Two upright side plates hold a drone's small pilot camera. Sizes are from the camera's pivot: x aft, z up.
- Camera: 20 mm wide between the plates, body 18 long and 19 high about the pivot, with rounded corners. On each side it has an M2 thread at the pivot and another 6 mm below.
- It tilts upward from level to at least 35 degrees, is set by hand and held by its screws.
- Lower plate: top face at z -28, 3 mm thick, slot 10.2 x 3.2 mm centred at x 6.
- Upper plate: underside at z 7, 3 mm thick, front edge at x 13, slot 5.2 x 3.2 mm centred at x 18.5.
- An antenna block between the two plates takes a 2.2 mm screw at x -1, z -24.5, and is itself screwed down.
- Propeller tips sweep a 190.5 mm circle at z 4, centred at x -47 and 97 mm outboard of the plate.
- 300 a year.

Everything here lies in one plane, so each cheek is a flat 3 mm plate of 6061-T6, routed from sheet. A tab at the foot and one at the top locate it in the two slots, and the antenna block's screw ties it down, so it needs no brackets. Small relief holes at the tabs' roots let the shoulders sit flat.

The camera turns on an M2 screw in a 2.1 mm hole. The second screw runs in an arc slot 2.2 mm wide at 6 mm radius. Tightening it holds the tilt, and the slot's ends are the stops, at 0 and 40 degrees.

The front edge is 13 mm ahead of the pivot. The camera body's corners swing at about 12 mm, so they stay covered; the lens stands out. I go no further forward, because the propeller tips already pass the edge at under 8 mm. Ahead of the upper plate, the cheek rises to 20 mm above the pivot.

CAD program (OpenSCAD, mm):

```openscad
// Nose cheek, drawn flat: x runs aft, y up. The camera's pivot is at PILOT_AT, not at the origin.

$fn = 96;

RELIEF = 1.7;  // drilled in the sharp inside corners
TAPPING_CLEAR = 2.4;
PLATE = 3;
ARM_T = 6;
MAIN_Z = 63;
ARM_Z = MAIN_Z + PLATE;
CLAMP_Z = ARM_Z + ARM_T;
BAY_Z = CLAMP_Z + PLATE;
DECK_Z = 110;
BAY_X = 44;
DECK_NOSE = 50;
CHEEK_FRONT = -76;
CHEEK_TOP = 127;
CHEEK_FOOT_TAB = [-62, -52];
CHEEK_TOP_TAB = [-47, -42];
PILOT_AT = [-63, 103];
PILOT_MAX = 40;
PILOT_LOCK = 6;
HOLDER_SCREW = [-64, 78.5];

foot = BAY_Z;
hump = -DECK_NOSE - 0.8;
a = CHEEK_FOOT_TAB[0];
b = CHEEK_FOOT_TAB[1];
c = CHEEK_TOP_TAB[0];
d = CHEEK_TOP_TAB[1];

function xy(corner) = [corner[0], corner[1]];
function unit(v) = v / norm(v);

// Points on an arc about the origin; a negative sweep runs clockwise.
function arc(radius, start, sweep) =
    let (steps = max(4, ceil($fn * abs(sweep) / 360)))
    [for (i = [0 : steps]) radius * [cos(start + sweep * i / steps), sin(start + sweep * i / steps)]];

// The points that replace corner p, between its neighbours.
function round_corner(before, p, after, radius) =
    let (
        u = unit(p - before),
        v = unit(after - p),
        turn = atan2(u[0] * v[1] - u[1] * v[0], u * v),
        side = sign(turn),
        centre = p - u * radius * tan(abs(turn) / 2) + side * radius * [-u[1], u[0]]
    )
    [for (q = arc(radius, atan2(u[1], u[0]) - 90 * side, turn)) centre + q];

// A flat face through corners [x, y] or [x, y, radius].
module rounded(corners) {
    n = len(corners);
    polygon([
        for (k = [0 : n - 1])
            let (corner = corners[k], p = xy(corner))
            each len(corner) > 2
                ? round_corner(xy(corners[(k + n - 1) % n]), p, xy(corners[(k + 1) % n]), corner[2])
                : [p]
    ]);
}

module arc_slot(radius, start, end, width) {
    outer = arc(radius + width / 2, start, end - start);
    inner = arc(radius - width / 2, end, start - end);
    polygon(concat(outer, inner));
    for (angle = [start, end])
        rotate(angle) translate([radius, 0]) circle(d = width);
}

module cheek() {
    linear_extrude(height = PLATE)
        difference() {
            rounded([
                [CHEEK_FRONT, foot, 2], [a, foot], [a, CLAMP_Z, 0.5], [b, CLAMP_Z, 0.5], [b, foot], [-BAY_X - 1, foot, 1],
                [-BAY_X - 1, DECK_Z - 12, 10], [d + 2, DECK_Z - 4, 2], [d + 2, DECK_Z, 0.5], [d, DECK_Z], [d, DECK_Z + PLATE, 0.5],
                [c, DECK_Z + PLATE, 0.5], [c, DECK_Z], [hump, DECK_Z], [hump, DECK_Z + 7, 4],
                [CHEEK_FRONT + 3, CHEEK_TOP, 8], [CHEEK_FRONT, PILOT_AT[1], 30]
            ]);
            for (p = [[a, foot], [b, foot], [c, DECK_Z], [d, DECK_Z], [hump, DECK_Z]])
                translate(p) circle(d = RELIEF);
            translate(PILOT_AT) {
                circle(d = 2.1);
                arc_slot(PILOT_LOCK, 270 - PILOT_MAX, 270, 2.2);
            }
            translate(HOLDER_SCREW) circle(d = TAPPING_CLEAR);
        }
}

cheek();
```
